A small toy robot's body hangs from its wheel axle through this shelf, of which 20,000 a year are needed. Take the shelf's middle as datum, X across the robot and Y to the back. Two upright panels, 2.5 mm thick with inner faces at Y = ±22 mm, link it to the body; each has a slot 10.15 mm wide and 2.65 mm high at X = 0. On top stands an axle bracket, its uprights reaching X = ±24 mm; underneath hangs a cell holder, and both have 2.4 mm holes at X = ±17.5 mm. The bracket also has two 4.6 mm locating pins, at (-11.5, 19.5) and (11.5, -19.5), that must pass through. When a child presses on the robot, the bracket pulls up with 20 N, half at each hole. Use is indoors, and children assemble it without glue.

The slots are made for a 2.5 mm sheet, so I laser-cut the shelf from 2.5 mm plywood. It is 44 mm deep, to fill the space between the panels, with a 10 mm tab at each end. A slit in each tab takes a tapping screw from outside, which clamps the panel without glue.

The main plate is 34 mm wide. Two arms, 14 mm deep, widen it to 50 mm so that most of the uprights' feet stand on wood. Two 2.4 mm holes let common bolts hold bracket and cell holder.

The locating pins sit in notches 4.75 mm wide that are open to the edge. Their round ends face opposite ways, so together they locate the bracket in X and Y, and the bolts hold it down.

The slits leave 34 mm of depth at the middle. There the stress is 10 N x 17.5 mm / (34 x 2.5² / 6 mm³) = 4.9 MPa, which is little for plywood.

CAD program (build123d, mm):

```python
"""Shelf. Carries the saddle on top and the cells underneath."""

from math import copysign
from build123d import *

T = 2.5
PLAY, LEAD_IN = 0.15, 0.3
TAB = T - 0.3  # short of the outer face, so that the screw's head clamps the slotted plate
WIDE_TAB = 10
SLIT_W, TIP_ROOM = 1.5, 0.5
CORNER, SMALL_CORNER = 2, 1
LONG = 7
BOLT_CLEAR = 2.4
HALF_DEPTH = 24.5
SHELF_W, SHELF_ARMS = 34, (50, 14)
ARM_W = 4.6
POSTS = [(way * 11.5, -way * 19.5) for way in (-1, 1)]  # the pins (spigots) that locate the axle bracket (saddle) in the shelf
HOLDER_BOLT_X = 17.5


def tab(width):
    """A tab that stands on the X axis, with a lead-in at each corner."""
    with BuildSketch() as sketch:
        Rectangle(width, TAB, align=(Align.CENTER, Align.MIN))
        chamfer(sketch.vertices().group_by(Axis.Y)[-1], LEAD_IN)
    return sketch.sketch


def slit(screw=LONG):
    """The screw's slit in such a tab."""
    with BuildSketch() as sketch:
        with Locations((0, T)):
            Rectangle(SLIT_W, screw + TIP_ROOM, align=(Align.CENTER, Align.MAX))
    return sketch.sketch


def edge_pair(distance, angle=0):
    """Two opposite edges of a plate, each with its Y pointing outward."""
    return [Rot(0, 0, angle + turn) * Pos(0, distance / 2) for turn in (0, 180)]


depth = 2 * (HALF_DEPTH - T)
with BuildPart() as shelf:
    with BuildSketch():
        RectangleRounded(SHELF_W, depth, SMALL_CORNER)
        RectangleRounded(*SHELF_ARMS, CORNER)
        with Locations(*edge_pair(depth)):
            add(tab(WIDE_TAB))
            add(slit(), mode=Mode.SUBTRACT)
        with GridLocations(2 * HOLDER_BOLT_X, 0, 2, 1):  # for holder and saddle
            Circle(BOLT_CLEAR / 2, mode=Mode.SUBTRACT)
        for x, y in POSTS:  # notches for the saddle's spigots
            SlotCenterPoint((x, copysign(depth / 2, y)), (x, y), ARM_W + PLAY, mode=Mode.SUBTRACT)
    extrude(amount=T)

result = shelf.part
```
